Eight times on each satellite, an M5 screw passes through the middle of a side solar panel into a support behind it. Without a spacer, the screw would crush the panel.

Measure from the panel's inner face. The honeycomb panel is 10 mm thick, and solar cells under cover glass rise to 16 mm. The cells have a 10.4 mm hole around the screw, with its centre up to 0.3 mm to one side of the screw's. The screw's button head is 9.5 mm across and must not press on the glass. The support has a flat end, 13 mm across, which touches the inner face. The spacer is to be fixed in the panel, whose hole can be cut to suit.

The screw clamps with up to 4 kN. The place sees vacuum and strong temperature swings. One satellite is built a year.

The clamp force must run from screw head to support through metal only. A plain sleeve does that, turned from 6061 bar, parted off and faced to length.

Length is the size that matters. At 16.2 mm it stands 0.2 mm above the cover glass, so the head lands on the sleeve and never on the cells. The other end is flush with the panel's inner face, where the support meets it.

The bore is 5.5 mm, normal clearance for M5. The outside is 9 mm. That leaves 0.7 mm on average in the cells' hole, and 0.4 mm at the narrowest where the hole sits 0.3 mm to one side. The 9.5 mm head still covers the whole end face. The section is π/4 x (9² - 5.5²) = 40 mm², so 4 kN gives 100 MPa, well under the alloy's yield of about 275 MPa.

The straight outside is turned in one chucking and bonds directly into the panel.

CAD program (CadQuery, mm):

```python
"""Field bush."""

import cadquery as cq

PANEL_T = 10
CELL_H = 6
BUSH_D = 9
CLEARANCE = {2.5: 2.9, 3: 3.4, 4: 4.5, 5: 5.5, 6: 6.6}

result = (
    cq.Workplane("XY")
    .circle(BUSH_D / 2)
    .circle(CLEARANCE[5] / 2)
    .extrude(PANEL_T + CELL_H + 0.2)
)
```
